This is the moving half of a drone arm's hinge; 160 a year. Datum: the pivot, level and across the arm; x outboard, z up, arm open.

- Arm: square carbon tube, 12 outside and 10 inside, starting at x = 11 with its axis at z = 3.
- Fork: 14.2 between cheeks. A 5 mm pin enters from each side and stops 3.9 from the middle.
- Wires come from inboard, between the pins, and need a 7 mm passage into the tube, with room to bend as the arm folds.
- Latch: a 5 mm pin at x = -17, z = 0, may serve as the stop against upward load. The pawl's tooth, 14 wide, lies between radii 8.6 and 12.6 about that pin, its tip 33 degrees below level; inside it is a web 7.4 wide. It must lock the arm open and folded.
- Folded 85 degrees down, the arm stops on the fork's upright face at x = 4, z = 9.5 to 15.

Loads: thrust, 22 N up at x = 457; a hand, 43 N down at x = 493. Outdoors.

Hinge, stops, latch faces and tube joint must keep their places to hundredths, so they share one block of 7075-T6. The whole side outline is milled in one set-up with the pivot hole, and the plug from the end.

A plug 9.85 square and 34 long is bonded into the tube. The knuckle is black anodised first, since bare aluminium corrodes against carbon in the wet. Its bore of 7.6 takes the sleeved wires. The tube starts 1 from the shoulder, which leaves room for a root fillet of 1. Under the hand's load the root sees 43 x 483 x 4.9 / 621 = 165 MPa.

The body is 14 wide and split into two cheeks of 3.2, with 7.6 between them for the wires' bend and the pawl's web. A toe rests on the latch's pin: thrust presses it there with 22 x 457 / 17 = 590 N.

Below the pivot is a fin of radius 13. Its two flanks are arcs about the latch's pin, with 0.04 of play open and 0.24 folded. A flat on top meets the fork's face at 85 degrees.

The model, in FreeCAD:

```python
"""Knuckle."""

import math
import FreeCAD as App
import Part
from FreeCAD import Vector

FOLD_R = 143
FOLD = 85
TUBE = 12
TUBE_FROM = 154
PIVOT_DROP = 3  # under the tube's axis
FORK_TOP = 15
BRIDGE_X = 4
BRIDGE_Z = 9.5
PIN_HOLE = 5.03
KNUCKLE_W, KNUCKLE_GAP, KNUCKLE_WEB, KNUCKLE_LOW, TOE_TOP, TOE_SEAT = 14, 7.6, 5.5, -4.5, 5, (45, 125)
PLUG = 9.85
PLUG_L = 34
PLUG_ROOT = 1
PLUG_BORE = 7.6
KNUCKLE_SHOULDER = TUBE_FROM - FOLD_R - PLUG_ROOT
FIN_R, FIN_NOTCH, FLANK_PLAY, FOLD_FILLET = 13, 30, 0.04, 2.1
PAWL_X = -17
TOOTH_R = (8.4, 12.6)


def sin(a):
    return math.sin(math.radians(a))


def cos(a):
    return math.cos(math.radians(a))


def block(x, y, z):
    """A block between the given limits."""
    return Part.makeBox(x[1] - x[0], y[1] - y[0], z[1] - z[0], Vector(x[0], y[0], z[0]))


def span(size):
    return (-size / 2, size / 2)


def arc(start, middle, end):
    return Part.Arc(start, middle, end).toShape()


def swung(x, z, fold):
    """The place on a knuckle that comes to lie at x, z when its arm is folded so far."""
    return Vector(x * cos(fold) - z * sin(fold), 0, x * sin(fold) + z * cos(fold))


def from_pawl(radius, down, fold=0):
    """The place at a radius from the pawl's pin, so many degrees down from the pivot's direction."""
    return swung(PAWL_X + radius * cos(down), -radius * sin(down), fold)


def knuckle(fold):
    """Thrust presses the toe onto the pawl's pin; the pawl's tooth stands behind the fin in flight, and hooks before it when folded."""
    back, front, seat, top = TOOTH_R[0] - FLANK_PLAY, TOOTH_R[1] + FLANK_PLAY, PIN_HOLE / 2, PIVOT_DROP + TUBE / 2
    rim = {r: math.degrees(math.acos((PAWL_X**2 + r**2 - FIN_R**2) / (-2 * PAWL_X * r))) for r in (back, front)}
    stop = [swung(BRIDGE_X, z, fold) for z in (FORK_TOP, BRIDGE_Z - 1)]

    def notch_end(fold):
        """The deepest place of the notch's half-round end."""
        r = (front - back) / 2
        return from_pawl((front + back) / 2, FIN_NOTCH, fold) + swung(r * sin(FIN_NOTCH), r * cos(FIN_NOTCH), fold)

    fin_start, fin_end = from_pawl(front, rim[front]), from_pawl(back, rim[back], fold)
    fin_middle = (fin_start + fin_end).normalize() * FIN_R
    inner_end = from_pawl(back, FIN_NOTCH)
    hook_end = from_pawl(back, FIN_NOTCH, fold)
    outer_end = from_pawl(front, FIN_NOTCH, fold)
    toe_start, toe_middle, toe_end = [from_pawl(seat, -up) for up in (TOE_SEAT[0], sum(TOE_SEAT) / 2, TOE_SEAT[1])]

    fin = arc(fin_start, fin_middle, fin_end)
    strut = arc(fin_start, from_pawl(front, (rim[front] + FIN_NOTCH) / 2), from_pawl(front, FIN_NOTCH))
    hook = arc(fin_end, from_pawl(back, (rim[back] + FIN_NOTCH) / 2, fold), hook_end)
    inner = arc(from_pawl(front, FIN_NOTCH), notch_end(0), inner_end)
    outer = arc(hook_end, notch_end(fold), outer_end)
    toe = arc(toe_start, toe_middle, toe_end)
    line = Part.LineSegment(inner_end, toe_start).toShape()
    outline = Part.makePolygon([
        toe_end,
        Vector(toe_end.x, 0, TOE_TOP),
        *stop,
        Vector(BRIDGE_X, 0, top),
        Vector(KNUCKLE_SHOULDER, 0, top),
        Vector(KNUCKLE_SHOULDER, 0, KNUCKLE_LOW),
        outer_end,
    ])
    plan = Part.Face(Part.Wire([strut, inner, line, toe] + outline.Edges + [outer, hook, fin]))
    plan.translate(Vector(0, -KNUCKLE_W / 2, 0))
    solid = plan.extrude(Vector(0, KNUCKLE_W, 0))
    return solid.makeFillet(FOLD_FILLET, [e for e in solid.Edges if (e.CenterOfMass - stop[1]).Length < 0.01])


fold = FOLD
plug_end = KNUCKLE_SHOULDER + PLUG_L

plug = block((KNUCKLE_SHOULDER, plug_end), span(PLUG), span(PLUG))
plug.translate(Vector(0, 0, PIVOT_DROP))
plug = plug.makeFillet(0.6, [e for e in plug.Edges if e.Length > PLUG + 1])
plug = plug.makeChamfer(0.4, [e for e in plug.Edges if abs(e.CenterOfMass.x - plug_end) < 0.01])

body = knuckle(fold).fuse(plug).removeSplitter()
# the plug's outline on the shoulder; the shoulder's own edges are longer
root = [e for e in body.Edges if abs(e.CenterOfMass.x - KNUCKLE_SHOULDER) < 0.01 and e.Length < PLUG]
body = body.makeFillet(PLUG_ROOT, root)
body = body.cut(block((2 * PAWL_X, KNUCKLE_WEB), span(KNUCKLE_GAP), span(3 * FIN_R)))  # the wires bend between its cheeks
body = body.cut(Part.makeCylinder(PLUG_BORE / 2, plug_end, Vector(0, 0, PIVOT_DROP), Vector(1, 0, 0)))
body = body.cut(Part.makeCylinder(PIN_HOLE / 2, KNUCKLE_W, Vector(0, -KNUCKLE_W / 2, 0), Vector(0, 1, 0)))

result = body.removeSplitter()
Part.show(result)
```
